This link holds a rocker parallel to the robot's turret. It pushes and pulls between two 25 mm pins, 860 mm apart; the lower pin is the datum.

Each pin carries two ball bearings, 25 × 47 × 12, side by side. At each end a fixed boss stands 9 mm from the pair on one side, and a cap 54 mm across 6 mm from it on the other. The bosses are on opposite sides of the link at the two ends.

At full forward travel the shoulder housing comes close. It is a drum of 172 mm radius, centred 254 mm along the line between the pins and 150 mm to one side of it, in the same plane as the link. A boss for the arm's stop stands out from the drum, also in that plane. Its outer corners lie beyond the line between the pins: one 157 mm along it and 46 mm past it, the other 227 mm along and 89 mm past. Stay clear of both.

The force reaches 5 kN either way in an emergency stop. The rocker also carries the forearm's upper stop. If the forearm is driven against it with the peak torque of 3900 N m, the link is pressed with 13 kN when the arm is upright, and with 26 kN at full forward travel, where its lever is only 150 mm. It must not bend for good. Indoors, dusty. We need 200 a year.

A straight bar won't pass: the drum's edge reaches 172 − 150 = 22 mm beyond the line between the pins. The stop's boss reaches 89 mm beyond that line. So the link bows away from both: its inner edge stays about 250 mm from the drum's centre and 36 mm from the boss.

The bow costs bending. Its middle lies some 190 mm off the line of force, so 5 kN gives 950 N m. The section there is 30 mm thick and nearly 70 mm deep, with 8 mm rims and pockets 6 mm deep on both sides; the stress is about 55 MPa. It is greatest a little further up, some 350 mm from the lower pin: there the link is only 58 mm deep and still 180 mm off the line, which makes about 67 MPa. Ductile iron bears that under changing load, and sand casting gives the curve and the zigzag ribs at no extra work.

The forearm's stop asks more: 26 kN gives 5.2 times the stress, about 350 MPa, and the curve adds some 10% at the inner edge, which makes 385 MPa. The common grade, EN-GJS-400-15, yields at 250 MPa, so a link cast in it would bend for good. So the link is cast in EN-GJS-700-2, which yields at 420 MPa. That grade stretches only 2% before it breaks, against 15%, but at 385 MPa it still springs back. Each pair of bearings has a static rating of about 13 kN, so renew them after such a blow.

The eyes are 34 mm wide, which leaves 4 mm to the boss and 1 mm to the cap. Both seats are bored from one side in one set-up, so they are parallel. The bearings rest on a 5 mm lip, and a circlip holds them.

The model, in build123d:

```python
"""Rear link. X runs from the lower pin, at x = y = 0, to the upper one; the drum is on the +Y side.

The link's middle plane is at z = W_LINK, not at z = 0.
Material: ductile iron EN-GJS-700-2, since a blow on the forearm's upper stop brings 385 MPa.
"""

import functools
import math
from typing import NamedTuple
from build123d import *

ARM_LENGTH = 860
W_LINK = 83
STOCK, DRAFT = 3, 1.5  # machining stock and draft of the castings
BLEND = 4
GRIP = 0.01
EDGE = 0.5  # lead-in chamfer
DRILL_POINT = 140
UP = (0, 0, 1)
DOWN = (0, 0, -1)


class Holes(NamedTuple):
    """Like holes in one face. way points out of the metal; spots are their mouths."""

    kind: str  # tapped, drilled, reamed, bored, grooved, or faced: the stock over a disc is taken off
    way: tuple
    spots: list
    d: float
    depth: float
    through: bool = False
    head: float = 0  # counterbore or countersink; the width of a groove
    sunk: float = 0  # depth of the counterbore; 0 with a head is a countersink
    pitch: float = 0
    lead: tuple = (EDGE, EDGE)  # width and length of a bore's lead-in
    point: float = DRILL_POINT
    spare: float = 2  # how far the drill goes beyond a reamer


def corners(x, y, at=(0, 0)):
    return [(at[0] + i * x, at[1] + j * y) for i, j in ((1, 1), (-1, 1), (-1, -1), (1, -1))]


def on_z(points, z):
    return [(x, y, z) for x, y in points]


def drilled(way, spots, d, depth, through=True):
    return Holes("drilled", way, spots, d, depth, through)


def bored(way, spots, d, depth, through=False):
    return Holes("bored", way, spots, d, depth, through)


def faced(way, spots, d, stock=STOCK):
    return Holes("faced", way, spots, d, stock)


BOSS_R = 32
LINK_BEARING = (25, 47, 12)
LINK_THICKNESS, LINK_BOSS, LINK_RIM, LINK_RIB, LINK_POCKET = 30, 34, 8, 5, 6
LINK_BOW = [(12, 27), (265, -182, 165), (852, 24), (868, -17), (216, -265, 215), (-19, -22)]
LINK_RIBS = [
    [(820, -27), (771, -10), (753, -52), (676, -43), (654, -96), (528, -93), (506, -147), (436, -124), (411, -186), (335, -157), (306, -218), (254, -158), (243, -218), (208, -140), (180, -200), (177, -115), (96, -133), (93, -48), (30, -66)],
    [(303, -160), (243, -218)],
]
LINK_ENDS = [(0, 0), (ARM_LENGTH, 0)]
LINK_FACES = [faced(way, on_z(LINK_ENDS, W_LINK + way[2] * LINK_BOSS / 2), 2 * BOSS_R + 6) for way in (UP, DOWN)]
LINK_SEATS = bored(UP, LINK_FACES[0].spots, LINK_BEARING[1] - 2 * GRIP, LINK_BOSS / 2 + LINK_BEARING[2])
LINK_THROATS = bored(UP, on_z(LINK_ENDS, W_LINK - LINK_BEARING[2]), 41, LINK_BOSS / 2 - LINK_BEARING[2], True)
LINK_TOOLING = drilled(UP, on_z([(46, -38), (210, -189), (557, -113), (782, -31)], W_LINK + LINK_THICKNESS / 2 - LINK_POCKET), 5.5, LINK_THICKNESS - 2 * LINK_POCKET)  # it is held and hung by these
LINK_CLIP = (49.5, 1.75, 1.85)  # DIN 472 47: groove, ring, groove width


def outline(points):
    """A closed outline through (x, y) or (x, y, corner radius)."""
    anticlockwise = sum(a[0] * b[1] - a[1] * b[0] for a, b in zip(points, [*points[1:], points[0]])) > 0
    with BuildSketch() as sketch:
        Polygon(*[p[:2] for p in points][:: 1 if anticlockwise else -1], align=None)
        for x, y, r in (p for p in points if len(p) > 2):
            fillet(sketch.vertices().sort_by_distance((x, y, 0))[0], r)
    return sketch.sketch


def discs(points, r):
    with BuildSketch() as sketch:
        with Locations(*points):
            Circle(r)
    return sketch.sketch


def slab(sketch, start, end, taper=0, mode=Mode.ADD, plane=Plane.XY):
    """Extrudes a sketch between two levels of a plane."""
    level = plane.offset(start)
    if taper > 0 and end < start:
        return mirror(extrude(level * sketch, start - end, taper=taper, mode=Mode.PRIVATE), level, mode=mode)
    return extrude(level * sketch, abs(end - start), dir=plane.z_dir * math.copysign(1, end - start), taper=taper, mode=mode)


@functools.cache
def spun(*points):
    """A solid of revolution about Z through (r, z) or (r, z, corner radius)."""
    with BuildPart() as body:
        revolve(Plane.XZ * outline(points), Axis.Z)
    return body.part


def boss(at, r, start, end, parting=None, edge=2):
    """A round cast boss along Z, with draft each way from its parting."""
    parting = start if parting is None else parting
    ends = [(r - abs(z - parting) * math.tan(math.radians(DRAFT)), z, edge) if z != parting else (r, z) for z in (start, end)]
    middle = [(r, parting)] if parting not in (start, end) else []
    add(Pos(*at) * spun((0, start), ends[0], *middle, ends[1], (0, end)))


def drill_depth(holes):
    """How far the drill's full diameter goes in a blind hole."""
    return holes.depth + {"tapped": 2 * holes.pitch, "reamed": holes.spare}.get(holes.kind, 0)


def drill_size(holes):
    return {"tapped": round(holes.d - holes.pitch, 1), "reamed": holes.d - 0.2}.get(holes.kind, holes.d)


def point_length(d, point=DRILL_POINT):
    return d / 2 / math.tan(math.radians(point / 2))


def hole_section(holes):
    r, depth = holes.d / 2, holes.depth
    if holes.kind == "faced":
        return (0, depth + 2), (r, depth + 2), (r, 0), (0, 0)
    if holes.kind == "grooved":
        return tuple(corners(holes.head / 2, (depth + 1) / 2, (r, (1 - depth) / 2)))
    if holes.kind in ("bored", "reamed"):
        width, length = holes.lead if holes.kind == "bored" else (0.3, 0.3)
        mouth = [(r + width, 0), (r, -length)]
    elif holes.sunk:
        mouth = [(holes.head / 2, 0), (holes.head / 2, -holes.sunk), (r, -holes.sunk)]
    else:
        mouth = [(holes.head / 2, 0), (r, r - holes.head / 2)] if holes.head else [(r, 0)]
    if holes.through or holes.kind == "bored":
        floor = [(r, -depth - holes.through), (0, -depth - holes.through)]
    else:
        core, end = drill_size(holes) / 2, drill_depth(holes)
        floor = [(r, -depth), *([(core, -depth), (core, -end)] if core < r else []), (0, -end - point_length(2 * core, holes.point))]
    return (0, 1), (mouth[0][0], 1), *mouth, *floor


def mouths(holes, lift=0):
    """A place at each hole, lift above its mouth."""
    return [Plane(Vector(spot) + Vector(holes.way) * lift, z_dir=holes.way).location for spot in holes.spots]


def machine(*groups):
    """Cuts groups of holes, bores and faces into the piece that is being built."""
    add([at * spun(*hole_section(holes)) for holes in groups for at in mouths(holes)], mode=Mode.SUBTRACT)


def link_pockets():
    """What the rim and the zigzag ribs leave between them."""
    with BuildSketch() as pockets:
        add(outline(LINK_BOW))
        offset(amount=-LINK_RIM, kind=Kind.INTERSECTION)
        add(discs(LINK_ENDS, BOSS_R + 6), mode=Mode.SUBTRACT)
        for line in LINK_RIBS:
            for a, b in zip(line, line[1:]):
                with Locations(((a[0] + b[0]) / 2, (a[1] + b[1]) / 2)):
                    Rectangle(math.dist(a, b) + 8, LINK_RIB, math.degrees(math.atan2(b[1] - a[1], b[0] - a[0])), mode=Mode.SUBTRACT)
        offset(amount=-3, kind=Kind.INTERSECTION)
        offset(amount=3)
    return pockets.sketch


@functools.cache
def link_casting():
    half, core = LINK_THICKNESS / 2, LINK_THROATS.d / 2 - STOCK
    with BuildPart() as link:
        for s in (-1, 1):
            slab(outline(LINK_BOW), W_LINK, W_LINK + s * half, 2)
        fillet([edge for k in (0, -1) for edge in link.faces().sort_by(Axis.Z)[k].edges() if edge.length > 80], 2)
        pockets = link_pockets()
        for s in (-1, 1):
            with BuildPart(mode=Mode.SUBTRACT) as sunk:
                slab(pockets, W_LINK + s * half, W_LINK + s * (half - LINK_POCKET), 5)
                fillet(sunk.edges().group_by(Axis.Z)[:: s][0], 2)
        for at in LINK_ENDS:
            boss(at, BOSS_R + 1.5, W_LINK - LINK_BOSS / 2 - STOCK, W_LINK + LINK_BOSS / 2 + STOCK, W_LINK)
            fillet(link.edges(Select.NEW), BLEND)
            add(Pos(*at, W_LINK) * spun((0, -25), (core, -25), (core - 1, 0), (core, 25), (0, 25)), mode=Mode.SUBTRACT)
    return link.part


groove, _, width = LINK_CLIP
with BuildPart() as link:
    add(link_casting())
    machine(*LINK_FACES, LINK_SEATS, LINK_THROATS, LINK_TOOLING)
    slab(discs(LINK_ENDS, groove / 2), W_LINK + LINK_BEARING[2], W_LINK + LINK_BEARING[2] + width, mode=Mode.SUBTRACT)

result = link.part
```
